At each head corner of a folding bed frame, an end rail has to be joined to a side rail so that the customer can assemble it from a flat pack. We need the piece that makes this joint, two per bed, 2,000 a year.

The end rail is a steel tube 25 mm wide and 50 high, and its sawn end stops 6 mm short of the side rail's inner flank. The side rail is 50 mm high too, at the same level. It has two 9 mm holes for M8 bolts at half height, 30 and 65 mm from the end rail's centre line toward the bed's middle. Bolts come from the side rail; their locknuts, 13 mm across flats, sit on your part.

The corner carries 900 N downward. Dry room, hidden under the mattress.

A flat plate fills the 6 mm gap: welded to the end rail in the factory, bolted to the side rail at home. It is S355, laser cut, tumbled, and powder coated with the rail after welding.

The plate is 96.5 x 50 mm, as high as both tubes. On the far side of the end rail it runs 4 mm past the tube, which gives the fillet weld a ledge. On the other side it reaches 80 mm from the rail's centre line, 15 mm beyond the outer bolt.

The load hangs beside both bolts, so they also resist turning. The nearer one takes 900 × 65 / 35 = 1,670 N, which is 35 MPa of bearing on the 6 mm plate. Its nut has about 10 mm to the end rail's flank. Corners are rounded by 4 mm.

CAD program (OpenSCAD, mm):

```openscad
// Corner tab.

$fn = 96;

RAIL_W = 25;
RAIL_H = 50;
RAIL_WALL = 2;
RAIL_R = 4;
TAB_T = 6;
TAB_L = 80;
TAB_BOLTS = [30, 65];
BOLT_HOLE = 9;

eps = 0.01;

start = -RAIL_W / 2 - 2 * RAIL_WALL;
end = TAB_L;
bolts = TAB_BOLTS;

module plate() {
    difference() {
        linear_extrude(height = TAB_T)
            offset(r = RAIL_R)
                offset(delta = -RAIL_R)
                    translate([start, -RAIL_H / 2])
                        square([end - start, RAIL_H]);

        for (u = bolts)
            translate([u, 0, -eps])
                cylinder(d = BOLT_HOLE, h = TAB_T + 2 * eps);
    }
}

plate();
```
